An emergency stop button stands upright in a corner pocket of a robot's thermoformed ABS cover. People hit it hard; take 200 N. The pocket's floor is nominally 3 mm thick but may be as thin as 1.2 mm, and it would flex or crack around the button. Design a stiffener for the underside of that floor. The button has a 22 mm threaded neck, a 30 mm collar above the floor and a nut 27 mm across flats below. The pocket's two upright walls stand about 32 mm from the button's axis, and below the floor at least 33 mm is free all round. The place is dry and indoors, and 100 are needed each year.

A blow must reach the pocket's upright walls, which are stiff, and not end in the thin floor. A flat metal disc under the floor does that, bonded to it and clamped by the button's own nut.

I make it 56 mm across. Its edge then lies about 4 mm from the walls, so little unsupported floor is left between them, and it stays inside the 33 mm of free room. Without it, the load would pass into the plastic around a 30 mm collar.

It is 3 mm 5052 sheet, laser-cut, with a 22.3 mm hole for the button's neck. A jig sets the disc to the floor's upper face, and gap-filling adhesive makes up what a thin floor lacks, so floor, adhesive and disc together are 6 mm thick. Where the floor is at its thinnest, 1.8 mm of that is adhesive. A round shape has no right or wrong way to turn, so it can't be fitted askew.

CAD program (FreeCAD, mm):

```python
"""Stop pad. Takes a blow on the stop button out to the pocket's walls."""

import FreeCAD as App
import Part
from FreeCAD import Vector

STOP_PAD = (56, 3)
PANEL_HOLE = 22.3

pad = Part.makeCylinder(STOP_PAD[0] / 2, STOP_PAD[1])
bore = Part.makeCylinder(PANEL_HOLE / 2, STOP_PAD[1])

result = pad.cut(bore)
Part.show(result)
```
